- A steel bar of Ø34 tips about a pivot to stop a robot's turret at either end of its turn. This part softens the blow between the bar and the walls of its pocket.
- Datum: the pivot, measured along the bar.
- With the bar upright, the pocket gives room for it from 14 to 60 mm. There the walls end, and the pocket is open above.
- The walls are flat and lean by 13°. With the bar tipped by 13° they lie parallel to it, 25 mm from its axis, and contact must be made there.
- Either side may be struck.
- Push at the wall: up to 59 kN with the drive at its peak, more in a crash.
- It must stay in place on the bar by itself and be easy to renew.
- 300 a year.

Since either side may be struck, a plain tube is enough, and it needs no setting. It is sawn from TPU tube, with no mould to pay for.

The outside is Ø50, to touch the wall at 13° along its whole length. The bore is 33 on a Ø34 bar; that 1 mm of stretch keeps it in place. It also swells the outside to about Ø50.7, so the lower end touches about 1° early, and the rest once it is squeezed by 0.4 mm. That ends the robot's turn only 0.3° sooner, still past its working range. The wall is 8.5 mm thick.

It is 36 mm long and sits from 22 to 58 mm, which leaves room at both ends to bulge when squeezed: above it is the open mouth of the pocket, and below it the slot for the bar, 36 mm wide, runs on down between the walls. The floor beside that slot is 8 mm below the tube with the bar upright, but on the struck side only 3.5 mm at 13° and under 1 mm at 20°. At 59 kN the pressure is 59,000 / (34 × 36) = 48 MPa. That is more than the tube can carry as a spring: it takes the first shock and then squeezes until the steel bears on the top edge of the wall, just above it. That edge is 39.5 mm from the pocket's middle and 60 mm above the pivot, so the Ø34 bar meets it at about 20° (39.5 cos 19.7° − 60 sin 19.7° = 17). The tube is then down to 1.4 mm at its upper end and 5.6 mm at its lower. How many blows it survives must be tested, and it is renewed after a crash.

The part in build123d (millimetres):

```python
"""J1 buffer. z = 0 is its lower end, 22 mm above the pivot; z runs up the bar."""

import math
from collections import namedtuple
from types import SimpleNamespace as Sizes
from build123d import *

STOCK = 3  # on the machined faces of castings
LEAD = 0.6  # lead-in chamfer of seats and shaft ends
CUTTER = 10  # radius that facing leaves in corners
CUT = Mode.SUBTRACT


def polar(r, angle):
    return r * math.cos(math.radians(angle)), r * math.sin(math.radians(angle))


def outline(points):
    """A face through corners (x, y), (x, y, radius) or (x, y, -chamfer)."""
    runs = []
    for before, p, after in zip([points[-1], *points], points, [*points[1:], points[0]]):
        c = Vector(p[:2])
        if len(p) < 3 or not p[2]:
            runs.append([c])
            continue
        a, b = (Vector(before[:2]) - c).normalized(), (Vector(after[:2]) - c).normalized()
        half = math.acos(a.dot(b)) / 2
        if p[2] < 0:
            runs += [[c - a * p[2]], [c - b * p[2]]]
            continue
        runs.append([c + a * (p[2] / math.tan(half)), c + (a + b).normalized() * (p[2] / math.sin(half) - p[2]), c + b * (p[2] / math.tan(half))])
    edges = []
    for run, following in zip(runs, [*runs[1:], runs[0]]):
        if len(run) == 3:
            edges.append(Edge.make_three_point_arc(*run))
        if (run[-1] - following[0]).length > 1e-6:
            edges.append(Edge.make_line(run[-1], following[0]))
    return Face(Wire(edges))


def box(x0, y0, x1, y1, r=0):
    return [(x0, y0, r), (x1, y0, r), (x1, y1, r), (x0, y1, r)]


def oval(x0, r0, x1, r1):
    """Two circles on the x axis, and the lines that touch both."""
    lean = math.degrees(math.acos((r0 - r1) / (x1 - x0)))
    a, b = Vector(x0, 0), Vector(x1, 0)
    a0, a1, b0, b1 = a + polar(r0, lean), a + polar(r0, -lean), b + polar(r1, lean), b + polar(r1, -lean)
    return Face(Wire([Edge.make_three_point_arc(a0, (x0 - r0, 0), a1), Edge.make_line(a1, b1), Edge.make_three_point_arc(b1, (x1 + r1, 0), b0), Edge.make_line(b0, a0)]))


def sketch(shape):
    return outline(shape) if isinstance(shape, list) else shape


def pad(shape, on, height, mode=Mode.ADD):
    extrude(on * sketch(shape), height, dir=on.z_dir, mode=mode)


def pocket(shape, on, depth):
    pad(shape, on, -depth, CUT)


def lathe(profile, on=Plane.XY):
    """The solid that a profile of (radius, height) sweeps about the plane's normal."""
    return Solid.revolve(Plane.XZ * sketch(profile), 360, Axis.Z).moved(on.location)


def spin(profile, on=Plane.XY, mode=Mode.ADD):
    add(lathe(profile, on), mode=mode)


Seat = namedtuple("Seat", "on d depth lead island angle", defaults=(LEAD, 0, 45))
Flat = namedtuple("Flat", "on x0 y0 x1 y1 lift", defaults=(2 * STOCK,))
NOTCH = Sizes(wide=6, deep=6, inside=5, outside=5)  # in the rim of a link: a gauge blade drops into the notches of both links where the axis is mastered
Notch = namedtuple("Notch", "on r angle size", defaults=(NOTCH,))


def machine(*features):
    """Cuts flats, notches and round seats, then holes."""
    holes = []
    for f in features:
        if isinstance(f, Flat):
            pad(box(f.x0, f.y0, f.x1, f.y1, CUTTER), f.on, f.lift, CUT)
        elif isinstance(f, Notch):
            pocket(oval(f.r - f.size.inside, f.size.wide / 2, f.r + f.size.outside, f.size.wide / 2).rotate(Axis.Z, f.angle), f.on, f.size.deep)
        elif isinstance(f, Seat):
            r = f.d / 2
            mouth = [(r, -f.lead / math.tan(math.radians(f.angle))), (r + f.lead, 0)] if f.lead else [(r, 0)]
            spin([(f.island / 2, 0), (f.island / 2, -f.depth), (r, -f.depth), *mouth], f.on, CUT)
        else:
            r, m = f.d / 2, f.thread / 2
            mouth = [(m + 6, 3), (m, -3)] if f.end == "port" else [(m or r, 0)]
            step = [(m, -f.length), (r, -f.length)] if 0 < f.length < f.depth else []
            floor = [(m if m and not step else r, -f.depth), (0, -f.depth - f.point * f.d * (f.end in ("point", "reamed", "port")))]
            hole = lathe([(0, mouth[0][1]), *mouth, *step, *floor])
            holes += [hole.moved(f.on.location * Pos(*spot)) for spot in f.spots]
    if holes:
        add(holes, mode=CUT)


DOG = Sizes(x=-271, pivot=156, d=34, low=-18, top=110, swing=13, pin=20, pin_long=90, keeper=18, play=0.1, block=-318, sleeve_d=50, sleeve=36, sleeve_low=22)


def turned(profile, *features):
    with BuildPart() as piece:
        spin(profile)
        machine(*features)
    return piece.part


def tube(d, bore, z0, z1, edge=LEAD):
    return [(bore / 2, z0, -edge), (d / 2, z0, -edge), (d / 2, z1, -edge), (bore / 2, z1, -edge)]


STOP_SLEEVE = (DOG.sleeve_d, DOG.d - 1, DOG.sleeve)


def make_ring(d, bore, thick):
    """A washer, shim, buffer, band or liner."""
    return turned(tube(d, bore, 0, thick, 0))


result = make_ring(*STOP_SLEEVE)
```
